- Piston rod for the cylinder that swings a rock breaker's arm.
- Cylinder bore 100 mm, pressure up to 24 MPa: 189 kN push, 141 kN pull.
- The greatest length between the cylinder's end pins is 1,189 mm. Both ends are pinned.
- With the cylinder closed, at 762 mm between pins, the rod runs from the floor of the piston's socket, 148 mm from the base pin, to the neck of the rod-end eye, 58 mm short of the other pin.
- The eye is structural steel. The piston must come off for new seals. Gland and piston socket will be made to the rod's diameter.
- Stone dust and rain settle on the rod whenever it is out.
- 80 a year.

Buckling sets the diameter. Counting the whole 1,189 mm as rod, π²EI/L² gives 184 kN for 40 mm, less than the push, and 450 kN for 50 mm. I take 50 mm, with 2.4 in hand.

The length follows from the closed cylinder: 762 − 148 − 58 = 556 mm.

It is C45 bar, cut off, induction hardened, ground and chromed, so that grit doesn't score it and tear the seals. The end that takes the eye stays soft, because a hardened skin would crack under the weld. Even soft C45 hardens and cracks beside a weld made cold, so this end is preheated to about 250 °C before the eye is welded on, and cools slowly under a blanket.

At the other end an M24 thread, 44 mm deep, takes the screw that holds the piston. The rod stays one plain diameter, with no turned-down neck to crack. Round the thread 1,500 mm² of steel is left, which the pull loads to 93 MPa. Both ends have 3 mm chamfers; the one at the piston leads the rod through the gland's seals.

The model, in build123d:

```python
"""Swing rod. Z starts at its piston end, 148 mm from the base pin when the cylinder is closed, and runs toward the eye."""

from types import SimpleNamespace
from build123d import *

MAIN_PIN, SWING_PIN = 80, 45  # the arm cylinders take the main size too
DUST_SEAL = 8
ARM_RAM = SimpleNamespace(bore=140, wall=15.5, rod=90, stroke=980, closed=1465, pin=MAIN_PIN, eye=70, eye_thick=90, neck=90, dust=DUST_SEAL,
                          cap=26, spigot=8, piston=100, gland=95, flange=45, ring=150, ring_d=215, taper=34, port=80, circle=180, screw=16, screw_length=70,
                          bolt=48, bolt_length=110, recess=(108, 32), socket=24, guide=(22, 25), seal=(55, 12), rod_guide=(20, 40), relief=30, lip=(7.5, 12), stop=50, cushion=0)
SWING_RAM = SimpleNamespace(bore=100, wall=10, rod=50, stroke=430, closed=762, pin=SWING_PIN, eye=46, eye_thick=60, neck=58, dust=5,
                            cap=55, spigot=6, piston=45, gland=69, flange=25, ring=72, ring_d=160, taper=13, port=40, circle=130, screw=12, screw_length=45,
                            bolt=24, bolt_length=70, recess=(40, -3), socket=16, guide=(16, 10), seal=(29, 10), rod_guide=(12, 30), relief=39, lip=(5, 8), stop=0, cushion=44)
WIPER_WIDTH = 7
WIPER_LAND = 3
ROD_LEAD = 3
CUSHION_PORT = 22
O_RING = 5
O_DEPTH = 4
STUB_HEIGHT = 18
SPOT_DEPTH = 2.5
PORT_WASHER = (30, 22.7, 2)
VALVE_THICK = 40
VALVE_NOSE = 150
PIPE_SOCKET = 12
for ram in (ARM_RAM, SWING_RAM):  # places along a cylinder, from its base pin
    ram.outer = ram.bore + 2 * ram.wall
    ram.floor = ram.neck + ram.cap + ram.spigot
    ram.face = ram.floor + ram.piston + ram.stroke + ram.gland
    ram.tube = ram.face - ram.ring - ram.neck - ram.cap
    ram.rod_length = ram.closed - ram.neck - ram.floor - ram.piston + ram.socket
    ram.base_port, ram.head_port = ram.neck + CUSHION_PORT if ram.cushion else ram.floor + 16, ram.face - ram.port
    ram.stub_top, ram.spot_face = ram.outer / 2 + STUB_HEIGHT, ram.ring_d / 2 - SPOT_DEPTH
    ram.valve_height, ram.banjo_height = ram.stub_top + PORT_WASHER[2], ram.spot_face + PORT_WASHER[2]
    ram.pipe_height = ram.valve_height + VALVE_THICK / 2
    ram.pipe_start = ram.base_port + VALVE_NOSE - PIPE_SOCKET
    ram.pipe = ram.head_port - 40 + PIPE_SOCKET - ram.pipe_start
    ram.rod_seal, ram.wiper = (ram.gland + ram.flange - 30, ram.lip[1]), ram.gland + ram.flange - WIPER_LAND - WIPER_WIDTH
    ram.o_ring, ram.rod_ring = ram.gland - 17, ram.piston - 11
    ram.rod_ring_bore = ram.rod + 2 * (O_DEPTH - O_RING)
    ram.bush = ram.eye_thick - 2 * ram.dust
MIN_Z = (Align.CENTER, Align.CENTER, Align.MIN)
COARSE = {6: 1, 8: 1.25, 10: 1.5, 12: 1.75, 16: 2, 24: 3, 30: 3.5, 48: 5}
DRILL_POINT = 0.3  # of the diameter, at 118 degrees


def section_of(profile):
    """The half section of a round piece about Z, from (diameter, z) corners."""
    return Face(Wire.make_polygon([(d / 2, 0, z) for d, z in profile]))


def stud(at, toward, diameter, length, mode=Mode.ADD):
    with Locations(Plane(origin=at, z_dir=toward)):
        Cylinder(diameter / 2, length, align=MIN_Z, mode=mode)


def bore(at, toward, diameter, depth):
    stud(at, toward, diameter, depth, Mode.SUBTRACT)


def drilled(at, toward, diameter, depth):
    """A blind hole that ends in the drill's point."""
    tip = section_of([(0, 0), (diameter, 0), (diameter, depth), (0, depth + DRILL_POINT * diameter)])
    place = Plane(origin=at, z_dir=toward)
    revolve(place * tip, Axis(place.origin, place.z_dir), mode=Mode.SUBTRACT)


def tapped(at, toward, diameter, depth):
    """A blind coarse thread, drilled three pitches deeper."""
    bore(at, toward, diameter, depth)
    drilled(at, toward, diameter - COARSE[diameter], depth + 3 * COARSE[diameter])


def rod_thread(r):
    return r.bolt_length - (r.piston - r.socket - r.recess[1]) + 2 * COARSE[r.bolt]


r = SWING_RAM

with BuildPart() as part:
    Cylinder(r.rod / 2, r.rod_length, align=MIN_Z)
    chamfer(part.edges().filter_by(GeomType.CIRCLE), ROD_LEAD)
    tapped((0, 0, 0), (0, 0, 1), r.bolt, rod_thread(r))

result = part.part
```
